On a folding drone, each folded arm is parked by a catch on its neighbour's hinge. Design the catch. It swings out by hand, and the arm is then pushed home into it.

Datum: the vertical pivot, at mid-height.

- Pivot: an M3 bolt through a lug 30 mm high, 9 mm round. Friction here holds the catch where it is left.
- Stop: the catch swings out through 116° until its flat side meets a stop on the hinge. The stop reaches 9 mm out from the pivot, and 12 mm above and below mid-height.
- Parked arm: a horizontal round tube, 35 mm in diameter, at mid-height. With the catch at its stop, the tube's axis crosses the catch's reach 71 mm from the pivot. It lies 19° off square to the catch's reach and arrives from the far end.
- The arm pulls outward with about 12 N when the machine is carried; allow a factor of two.
- The arm's weight rests on the catch.
- Thousands of openings, with dust and spray about.
- 18,000 are needed each year.

The catch has to spring thousands of times and rub on a pivot, which is work for acetal. I mould it flat, 14 mm thick, with a sliding pin for the hole in each ear.

The two sides of the mouth do different jobs. The lower one is a stiff ledge, level with the tube's underside, and carries the weight. The upper one is a jaw whose lip stands 13.5 mm above the tube's axis, so the 17.5 mm radius must lift it 4 mm to pass. A slit behind the seat lets the jaw bend from about 42 mm out, and that length keeps the strain down. I estimate 25 N to pull the tube out, still to be tested.

The seat is a slot widened for the 19° skew, so the tube doesn't bear on two corners. Ears 7 mm thick straddle the lug and rub on its ends. Pockets from both sides leave a 2 mm web.

The model, in CadQuery:

```python
"""Arm clip. Parks the neighbouring arm: a stiff ledge carries the tube, and a sprung jaw snaps over it. Its pin stands along y, and it reaches along x."""

import math
import cadquery as cq

DRAFT = 0.6
RIB_R = 0.7  # the inside corners of narrow cells
TUBE_D = 35
CLIP_LUG_Z = 15
CLIP_JAW = 71
CLIP_L = 91
CLIP_T = 14
CLIP_H = 24
CLIP_EAR = 22
CLIP_LIP = 13.5
CLIP_ROOT = (42, 8.4)
CLIP_SKEW = 19


def outline(corners, z=0, inset=0):
    """A wire at height z through corners (x, y) or (x, y, radius), moved inward by the inset."""
    if sum(a[0] * b[1] - b[0] * a[1] for a, b in zip(corners, corners[1:] + corners[:1])) < 0:
        corners = corners[::-1]
    points = [cq.Vector(c[0], c[1], 0) for c in corners]
    path = cq.Workplane("XY", origin=(0, 0, z))
    for i, corner in enumerate(corners):
        before = (points[i] - points[i - 1]).normalized()
        after = (points[(i + 1) % len(points)] - points[i]).normalized()
        inward = cq.Vector(-before.y - after.y, before.x + after.x, 0)
        point = points[i] + inward * (inset / (1 + before.dot(after)))
        radius, reach = 0, 0
        if len(corner) == 3:
            side = math.copysign(1, before.cross(after).z)
            radius = corner[2] - side * inset
            reach = radius * math.tan(before.getAngle(after) / 2)
        start = point - before * reach
        path = path.lineTo(start.x, start.y) if i else path.moveTo(start.x, start.y)
        if radius:
            end = point + after * reach
            centre = start + cq.Vector(-before.y, before.x, 0) * (side * radius)
            middle = centre + (point - centre).normalized() * radius
            path = path.threePointArc((middle.x, middle.y), (end.x, end.y))
    return path.close().val()


def rectangle(x0, x1, y0, y1):
    return [(x0, y0), (x1, y0), (x1, y1), (x0, y1)]


def slope(angle):
    return math.tan(math.radians(angle))


def prism(corners, start, end, taper):
    """The outline drawn from height start to height end, narrowing by the draft angle."""
    wires = [outline(corners, start), outline(corners, end, abs(end - start) * slope(taper))]
    return cq.Workplane(obj=cq.Solid.makeLoft(wires, True))


back = [(6, CLIP_LUG_Z), (-4, CLIP_LUG_Z), (-4, CLIP_EAR, 2), (14, CLIP_EAR, 10), (40, 13.5, 20), (CLIP_JAW - 3, CLIP_H - 1.5, 22)]
jaw = back + [(CLIP_L - 5, 19, 6), (CLIP_L, 20.4), (CLIP_L, 18), (CLIP_L - 7, CLIP_LIP, 2), (CLIP_JAW, CLIP_LIP)]
ledge = back + [(CLIP_L - 5, 21, 6), (CLIP_L, 22.4), (CLIP_L, 20.2), (CLIP_L - 9, TUBE_D / 2, 6), (CLIP_JAW, TUBE_D / 2)]
cells = [rectangle(x, x + 8, y - 3, y + 3) for x in (9, 19.5, 30) for y in (-8, 0, 8)] + [rectangle(40.5, 50, -4.8, 4.8)]
cells += [[(x, way * y) for x, y in ((8, 12.5), (35, 12.5), (14, 19.4), (3.5, 19.6), (3.5, 17), (8, 17))] for way in (1, -1)]
cells += [[(40, -6.8), (51, -6.8), (54, -12), (60, -17.8), (40, -11.8)]]
unrounded = [(8, 17), (8, -17), (14, 19.4), (14, -19.4), (54, -12)]  # blunt and re-entrant corners of the cells
root, gap = CLIP_ROOT  # a slit makes the jaw long enough to spring
slit = [(root - 2, gap - 0.8, 0.6), (CLIP_JAW - 6, gap - 0.8), (CLIP_JAW - 6, 16.8), (root + 1.5, gap + 1.2, 6), (root - 2, gap + 0.6, 0.6)]


def is_rounded(edge):
    middle = edge.Center()
    return all(math.hypot(middle.x - x, middle.y - y) > 0.5 for x, y in unrounded)


seat = (
    cq.Workplane("XY", origin=(CLIP_JAW, 0, 0))
    .slot2D(TUBE_D / math.cos(math.radians(CLIP_SKEW)), TUBE_D)
    .workplane(offset=CLIP_T)
    .slot2D(TUBE_D / math.cos(math.radians(CLIP_SKEW)) + 2 * CLIP_T * slope(CLIP_SKEW), TUBE_D + 2 * CLIP_T * slope(DRAFT))
    .loft()
)

# the half above the parting plane
half = prism(jaw + [(c[0], -c[1], *c[2:]) for c in ledge[::-1]], 0, CLIP_T / 2, DRAFT)
half = half.cut(prism(slit, 0, CLIP_T / 2, -DRAFT)).cut(seat)
for cell in cells:
    half = half.cut(prism(cell, CLIP_T / 2, 1, 1).edges("not >Z").filter(is_rounded).fillet(RIB_R))

pin = cq.Workplane("ZX").circle(3.2 / 2).extrude(CLIP_H, both=True)
result = half.mirror("XY", union=True).cut(pin)
```
